Design the fixed core of a drone's outrunner motor. It carries the stator outside and the shaft's bearings inside. Heights are from the mounting face, upward.

- Mount: a 33.1 mm recess, 1.15 mm deep, and four M4 cap screws at (±13, ±20) driven from above.
- Bearings: two of 28 mm outside diameter and 8 mm width, at heights -1 to 7 and 22 to 30. The shaft enters with both bearings from below.
- The rotor pulls the shaft up with as much as 194 N. The upper bearing's outer ring must pass this on.
- Stator: 64 mm bore, from 11 to 27 high. Its torque peaks at 10 N m.
- The spinning bell leaves 37 mm of height near the axis. Its central boss is 16 mm across and comes down to the upper bearing.
- The motor runs warm, outdoors.
- Quantity: 600 a year.

Both bearings must line up, so they share one straight bore, turned in one chucking. A lip at the top, 2 mm thick and 24 mm in bore, stops the upper bearing and takes the 194 N of lift.

The material is 6061-T6, which is light and leads the stator's heat down to the mount. It also grows more than steel: at 60 K above room temperature the seat opens by about 0.02 mm, and a press fit would let go. The bore is therefore 28.03 mm, and the outer rings are held by retaining compound.

The stator is bonded on a 63.9 mm seat above a shoulder. Over π x 64 x 16 mm, 10 N m gives only 0.1 MPa of shear.

Between seat and bearing tube I mill a ring-shaped pocket down to a 2.5 mm floor. It saves mass and gives the four screw heads their room. A 33 mm spigot centres the hub.

The model, in FreeCAD:

```python
"""Stator hub. Its mounting face, from which the brief counts heights, lies at z = 43."""

import FreeCAD as App
import Part
from FreeCAD import Vector

Z = Vector(0, 0, 1)
BOTH = (-1, 1)
CLEAR = {3: 3.4, 4: 4.5, 5: 5.5, 6: 6.6}


def turned(profile):
    """A closed profile of (radius, place along the axis), revolved."""
    points = [Vector(r, 0, z) for r, z in profile]
    half = Part.Face(Part.makePolygon(points + points[:1]))
    return half.revolve(Vector(0, 0, 0), Z, 360)


def grid(x, y):
    return [(a * x, b * y) for a in BOTH for b in BOTH]


MOTOR_SCREWS = grid(13, 20)
CASE_Z = (19, 43)
MOTOR_PILOT = 33
BEARING_D = 28
BEARING_W = 8
BEARING_Z = (CASE_Z[1] - 1, 65)
BEARING_TOP = BEARING_Z[1] + BEARING_W
SEAT_R = BEARING_D / 2 + 0.015  # the outer rings lie in retaining compound, since a press fit lets go in the warm hub
STATOR_BORE = 64
STATOR_Z = (54, 70)
HUB_FLOOR = CASE_Z[1] + 2.5
HUB_POCKET = (MOTOR_PILOT / 2, STATOR_BORE / 2 - 1.8)
HUB_OUTSIDE = [(MOTOR_PILOT / 2, BEARING_TOP + 2), (HUB_POCKET[0], HUB_FLOOR), (HUB_POCKET[1], HUB_FLOOR),
               (HUB_POCKET[1], STATOR_Z[1]), (STATOR_BORE / 2 - 0.55, STATOR_Z[1]),
               (STATOR_BORE / 2 - 0.05, STATOR_Z[1] - 0.5),
               (STATOR_BORE / 2 - 0.05, STATOR_Z[0]), (STATOR_BORE / 2 + 1, STATOR_Z[0])]
HUB_FOOT = [(MOTOR_PILOT / 2 - 0.3, BEARING_Z[0]), (MOTOR_PILOT / 2, BEARING_Z[0] + 0.3), (MOTOR_PILOT / 2, CASE_Z[1]),
            (STATOR_BORE / 2 + 1, CASE_Z[1])]
HUB_INSIDE = [(SEAT_R + 0.4, BEARING_Z[0]), (SEAT_R, BEARING_Z[0] + 0.4), (SEAT_R, BEARING_TOP), (12, BEARING_TOP)]

hub = turned([*HUB_OUTSIDE, *reversed(HUB_FOOT), *HUB_INSIDE, (12, BEARING_TOP + 2)])
for x, y in MOTOR_SCREWS:
    hub = hub.cut(Part.makeCylinder(CLEAR[4] / 2, BEARING_TOP - BEARING_Z[0], Vector(x, y, BEARING_Z[0])))

result = hub
Part.show(result)
```
